A drive box is carried by a hand hole in its end wall, and the hand needs a floor inside that keeps it off the motor and brake below. The hole is 126 mm wide, centred, from 239 to 304 mm above the ground; a partition stands 49 mm inside the wall, and two M8 screws come through the wall 225 mm up, 72 mm to each side of the middle. A brake lever, 16 mm wide and 3 mm thick, rises through this floor with its mid-plane 20.5 mm from the wall, swinging from 20 to 5 degrees off upright, all to the right as seen from outside through the hole, about a pivot on the middle line 80 mm up; the floor bears only a resting hand, dust falls in, and 200 are needed a year.

The space between wall and partition is a long slot, so the piece is a channel folded from 2 mm 5052-H32, open downwards: 49 mm wide and 200 mm long, which covers the 126 mm hole with 37 mm to spare at each end. Its top lies at 240 mm, 1 mm above the hole's lower edge.

The sides hang down 28 mm. One is welded to the partition. The other lies against the end wall and holds two pressed-in M8 nuts, clear of the bend above and with more than 6 mm of sheet below.

At floor height the lever's edges sweep from 6 to 67 mm off the middle line. A slot from 1 to 71 mm, 6 mm wide, clears it by at least 4 mm at the ends and 1.5 mm at each face, and stays too narrow for a finger.

The model, in CadQuery:

```python
"""Hand pocket. z is the height above the ground and y = 0 the hole's middle; the end wall's inner face lies at x = -311, and the partition toward +x."""

import cadquery as cq

SHEET = 2
BOX_IN = -313
POCKET_SCREW_Y, POCKET_SCREW_Z = (-72, 72), 225
CLINCH = {3: (4.2, 6.3, 1.5, 0.9), 5: (6.4, 8.7, 2, 0.9), 6: (8.7, 11, 4, 0.9), 8: (10.5, 12.7, 5.5, 1.4)}   # hole, body, height, shank
FRAME_HALF = 100
GEAR_FACE = -120
GEAR_L = 77
MOTOR_L = 85
MOTOR_FACE = GEAR_FACE - GEAR_L
RELEASE_BACK = 7
RELEASE_T = 3
RELEASE_X, RELEASE_SLOT, RELEASE_SLOT_Y = MOTOR_FACE - MOTOR_L - RELEASE_BACK, (6, 70), -36
PARTITION_X = -262
POCKET_TOP = 240
POCKET_LOW = 212


def channel(x0, x1, top, radius):
    """A block along y from POCKET_LOW up to top, with its two long upper edges rounded."""
    return (
        cq.Workplane("XY", origin=(x0, 0, POCKET_LOW))
        .box(x1 - x0, 2 * FRAME_HALF, top - POCKET_LOW, centered=(False, True, False))
        .edges("|Y and >Z")
        .fillet(radius)
    )


POCKET_SCREWS = [(y, POCKET_SCREW_Z) for y in POCKET_SCREW_Y]

x = BOX_IN + SHEET
pocket = channel(x, PARTITION_X, POCKET_TOP, 2 * SHEET).cut(
    channel(x + SHEET, PARTITION_X - SHEET, POCKET_TOP - SHEET, SHEET)
)

screw_holes = (
    cq.Workplane("YZ", origin=(BOX_IN, 0, 0))
    .pushPoints(POCKET_SCREWS)
    .circle(CLINCH[8][0] / 2)
    .extrude(2 * SHEET + 1)
)

release_slot = (
    cq.Workplane("XY", origin=(RELEASE_X - RELEASE_T / 2, RELEASE_SLOT_Y, POCKET_TOP))
    .rect(*RELEASE_SLOT)
    .extrude(-SHEET)
    .edges("|Z")
    .fillet(1)
)

result = pocket.cut(screw_holes).cut(release_slot)
```
